The servo motors of a palletizing robot carry an encoder on their rear face, where it could be knocked or buried in cement dust. A cap is needed over it.

- Motor face: an octagon, 174 mm across flats, made from a square by cutting 40 mm off each corner.
- Encoder, central on that face: a foot of 88 mm diameter and 3 mm height, then 62 mm diameter up to 20 mm.
- Four M4 threads, 12 mm deep, on a 142 mm circle, in line with the flats.
- The cap shields against knocks and falling dust. It need not seal.
- It is taken off with a hex key from behind, and no screw head may stand out.
- One motor stands upright and two lie level.
- 600 a year.

Six hundred caps a year, all alike, justify a mould. PC-ABS stands knocks. The cap is a shell with 2.5 mm walls, 52 mm high, in two steps.

The lower step follows the motor's octagon and is 24 mm high. The upper one is 121.5 mm across at its foot, so its side stays about 5.5 mm inside the screw wells, which open on the ledge between the steps. Each well runs down to a 2.5 mm floor on the motor face. An M4 × 10 screw clamps that floor directly and has 7.5 mm of thread. The well walls are about 1.7 mm, thinner than the shell, to limit sink marks.

All walls and wells draw in one direction with taper, so the mould needs no slides. The step is rounded 1.5 mm in its outer corner and 4 mm on the inside, which keeps the wall even round the bend. The encoder has free room all round.

CAD program (CadQuery, mm):

```python
"""Large encoder cap."""

import cadquery as cq

CLEAR = 4.5  # M4
BODY, CORNER = 174, 40
CAP_RIM, CAP_TOP, CAP_H = 24, 124, 52
CAP_SCREWS_D = 142
CAP_WALL = 2.5
CAP_BOSS_D, CAP_WELL_D, CAP_STEP_R = 14, 9.6, 1.5


def octagon(across, corner):
    return (
        cq.Sketch()
        .rect(across, across)
        .vertices()
        .chamfer(corner)
        .reset()
        .vertices()
        .fillet(across / 12)
        .reset()
    )


def at_screws(profile):
    """Revolves a half section, given as (diameter, z), about the axis of each cap screw."""
    turned = (
        cq.Workplane("XZ")
        .polyline([(d / 2, z) for d, z in profile])
        .close()
        .revolve(360, (0, 0, 0), (0, 1, 0))
        .val()
    )
    return (
        cq.Workplane("XY")
        .polarArray(CAP_SCREWS_D / 2, 0, 360, 4)
        .eachpoint(lambda loc: turned.moved(loc))
    )


def cap_body(inset=0):
    """The outside of an encoder cap or, inset by its wall, the room in it."""
    rim = (
        cq.Workplane("XY")
        .placeSketch(octagon(BODY - 2 * inset, CORNER - 0.6 * inset))
        .extrude(CAP_RIM - inset, taper=3)
        .edges(">Z")
        .fillet(4 - inset)
    )
    top = (
        cq.Workplane("XY")
        .placeSketch(octagon(CAP_TOP - 2 * inset, 0.28 * CAP_TOP - 0.6 * inset))
        .extrude(CAP_H - inset, taper=3)
    )
    body = rim.union(top)
    ledge = body.faces("|Z").faces(">Z[-2]").val()
    body = body.newObject(ledge.innerWires()[0].Edges()).fillet(CAP_STEP_R + inset)
    return body.edges(">Z").fillet(4 - inset)


cap_wells = at_screws(
    [
        (0, 0),
        (CLEAR, 0),
        (CLEAR, CAP_WALL),
        (CAP_WELL_D - 1, CAP_WALL),
        (CAP_WELL_D, CAP_RIM),
        (0, CAP_RIM),
    ]
)
cap_bosses = at_screws(
    [(0, 0), (CAP_BOSS_D - 2, 0), (CAP_BOSS_D - 1.2, CAP_RIM), (0, CAP_RIM)]
)
cap_room = cap_body(CAP_WALL).cut(cap_bosses)

result = cap_body().cut(cap_room).cut(cap_wells)
```
